- Holds a light sensor that looks up through a tug's deck to see whether a cart stands above.
- Datum: outer face of the right frame wall, x outward; y = 0 at the sensor, positive to the rear; z from the floor.
- Sensor: M8 x 1 barrel, 45 long, 12 g, upright at x = 11, its face at z = 225. Its two nuts are 13 across flats and 4 high.
- Wall: M4 threads 14 each side of the sensor at z = 176.
- The deck can be put on the wrong way round. A 6 mm stud under it then comes down at x = 11, y = -15, to z = 187 if nothing stops it. This part must stop it.
- A deck support stands from y = 30, above z = 201.
- The wheel below rises to z = 156.
- 120 a year.

The sensor weighs next to nothing, so the bracket's real load is a deck lowered the wrong way round. A small angle of 2 mm galvanised sheet covers both jobs. It is laser-cut with one bend and needs no coating.

The foot lies on the wall with two 4.5 mm holes and ends at z = 168, 12 mm above the raised wheel. The shelf's top is at z = 200, just under the deck support, and reaches 25 mm out from the wall.

An 8.3 mm hole takes the barrel between its two nuts, which also set its height.

The part is 44 mm wide. That puts 4 mm of shelf beyond the stud's far edge, so a reversed deck is held 13 mm high and the mistake shows. On the other side it stays 8 mm clear of the deck support.

CAD program (OpenSCAD, mm):

```openscad
// Cart sensor bracket. Its foot bears on the right wall's outer face, and its shelf reaches outward.
//
// Here x = 0 is the middle of the tug: the wall's outer face lies at x = -145, and outward is -x. y and z are the brief's.

$fn = 96;

CLEAR_M4 = 4.5;
SKIN_BEND = 2;
CART_SENSOR_AT = [-156, 0];
PLATE = 5;
WALL_X = 140;
STRIP_T = 2;
CART_BRACKET_Z = 200;
CART_BRACKET_W = 44;
CART_BRACKET_HOLE = 8.3;
CART_SCREWS = [28, 176];
SIDES = [1, -1];

wall = -WALL_X - PLATE;
eps = 0.01;

function arc(centre, r, from, to, steps = $fn / 4) =
    [for (i = [0:steps])
        let (a = from + (to - from) * i / steps)
        centre + r * [cos(a), sin(a)]];

// Sheet t thick, from the foot up to the corner and out to the tip, bent at the inner radius r.
module bent_section(foot, corner, tip, t, r) {
    centre = corner - [r + t, r + t];
    polygon(concat(
        [[corner.x, foot]],
        arc(centre, r + t, 0, 90),
        [[tip, corner.y], [tip, corner.y - t]],
        arc(centre, r, 90, 0),
        [[corner.x - t, foot]]
    ));
}

// Hole down from the origin, through a sheet depth thick.
module bore(d, depth) {
    translate([0, 0, -depth - eps])
        cylinder(d = d, h = depth + 2 * eps);
}

difference() {
    rotate([90, 0, 0])
        linear_extrude(height = CART_BRACKET_W, center = true)
            bent_section(CART_SCREWS[1] - 8, [wall, CART_BRACKET_Z], CART_SENSOR_AT[0] - 14, STRIP_T, SKIN_BEND);

    for (s = SIDES)
        translate([wall, s * CART_SCREWS[0] / 2, CART_SCREWS[1]])
            rotate([90, 0, 90])
                bore(CLEAR_M4, STRIP_T);

    translate([CART_SENSOR_AT[0], CART_SENSOR_AT[1], CART_BRACKET_Z])
        bore(CART_BRACKET_HOLE, STRIP_T);
}
```
